A flatbed that carries 300 t has hollow beams along its length, and this upright plate forms one side of a beam's last stretch; a foot of 75 t may stand over the beam, shared by two such plates. Measured from the vehicle's mid-length and from the floor, it joins the next length of 20 mm plate at 2775 mm, the deck at a height of 1030, a flange at 230, the end wall's inner face at 4880 from 630 upward, and the skirt's inner face at 4995 below that. Cross plates 20 mm thick, centred at 2860, 4540 and 4710, reach 6 mm past its inner face with tabs 150 high at heights of 380, 630 and 880, and can only be joined from outside; thin cables pass between 4720 and 4880 at heights of 810 to 990, and 24 plates are needed a year.

The outline follows the neighbours: 2220 mm long and 800 high, stepped back 115 mm above 630 for the end wall. I laser cut it from 20 mm S355, since every opening then comes in the same cut.

Nine slots, 21 mm wide with round ends, take the tabs with 0.5 mm of play on each side. The tabs fill only 6 mm of the thickness, which leaves 14 mm for weld from outside. Half of a 75 t foot is 368 kN. Even if the slots stayed open, a section through three of them has (800 - 3 x 171) x 20 = 5740 mm², so the shear is 64 MPa.

The edge at 2775 has a double V of 30 degrees with a 2 mm root, so that the butt weld goes right through from both sides. The cable opening, 110 x 210 mm with 20 mm corners, lies beyond the last cross plate and leaves 20 mm to the wall.

The part in FreeCAD (millimetres):

```python
"""End long web, drawn lying flat: x runs from the vehicle's mid-length, y is the height above the floor, z the thickness."""

from math import radians, tan
import FreeCAD as App
import Part
from FreeCAD import Vector

LENGTH = 10000
DECK_Z, DECK_T = 1060, 30
UNDER_DECK = DECK_Z - DECK_T
SETBACK = 100
WALL_T = 20
WALL_Z = 630
WALL_Y = LENGTH / 2 - SETBACK
SKIRT_T = 5
BAY = 1850
CROSS_BEAMS = [(k - 2.5) * BAY for k in range(6)]
CROSS_W = 190
WEB_T = 20
FLANGE_T = 30
FLANGE_Z = 200
WEB_SPLICE = CROSS_BEAMS[4]
BEVEL, ROOT_FACE = 30, 2  # the butt weld at the splice goes right through, from a double V
TAB_Z = (380, 630, 880)
TAB_L = 150
SLOT_W = 21
WEB_Z = FLANGE_Z + FLANGE_T
WAY_Z, WAY_H, WAY_R = 895, 210, 20  # the cable ways through the webs
END_WAY_W = 110
END_LANE_Y = 4805


def prism(points, direction):
    return Part.Face(Part.makePolygon(points + points[:1])).extrude(direction)


def window(width, height, radius, x, y):
    box = Part.makeBox(width, height, WEB_T, Vector(x - width / 2, y - height / 2, 0))
    corners = [e for e in box.Edges if e.BoundBox.ZLength > WEB_T / 2]
    return box.makeFillet(radius, corners)


def bevel(end, side, t, length, angle=BEVEL, root_face=ROOT_FACE):
    """Prepares the edge of a plate at x = end for a butt weld; side is the way in which that edge faces."""
    depth = (t - root_face) / 2
    back = end - side * depth * tan(radians(angle))
    return [
        prism([Vector(end, 0, face), Vector(back, 0, face), Vector(end, 0, root)], Vector(0, length, 0))
        for face, root in ((0, depth), (t, t - depth))
    ]


def stepped_end(foot, wall):
    """The end of a web: out to the skirt below, back to the wall above."""
    return [(foot, WEB_Z), (foot, WALL_Z), (wall - WALL_T, WALL_Z), (wall - WALL_T, UNDER_DECK)]


CROSS_WEBS = [beam + end * (CROSS_W - WEB_T) / 2 for beam in CROSS_BEAMS for end in (-1, 1)]


def slot(x, y):
    r = SLOT_W / 2
    low, high = y - TAB_L / 2, y + TAB_L / 2
    a, b = Vector(x + r, low, 0), Vector(x + r, high, 0)
    c, d = Vector(x - r, high, 0), Vector(x - r, low, 0)
    wire = Part.Wire([
        Part.LineSegment(a, b).toShape(),
        Part.Arc(b, Vector(x, high + r, 0), c).toShape(),
        Part.LineSegment(c, d).toShape(),
        Part.Arc(d, Vector(x, low - r, 0), a).toShape(),
    ])
    return Part.Face(wire).extrude(Vector(0, 0, WEB_T))


def weld_slots(u0, u1):
    return [slot(u, z) for u in CROSS_WEBS if u0 < u < u1 for z in TAB_Z]


outline = [(WEB_SPLICE, WEB_Z), *stepped_end(LENGTH / 2 - SKIRT_T, WALL_Y), (WEB_SPLICE, UNDER_DECK)]
part = prism([Vector(x, y, 0) for x, y in outline], Vector(0, 0, WEB_T))
part = part.cut([window(END_WAY_W, WAY_H, WAY_R, END_LANE_Y, WAY_Z)] + weld_slots(WEB_SPLICE, WALL_Y))
part = part.cut(bevel(WEB_SPLICE, -1, WEB_T, DECK_Z))

result = part
Part.show(result)
```
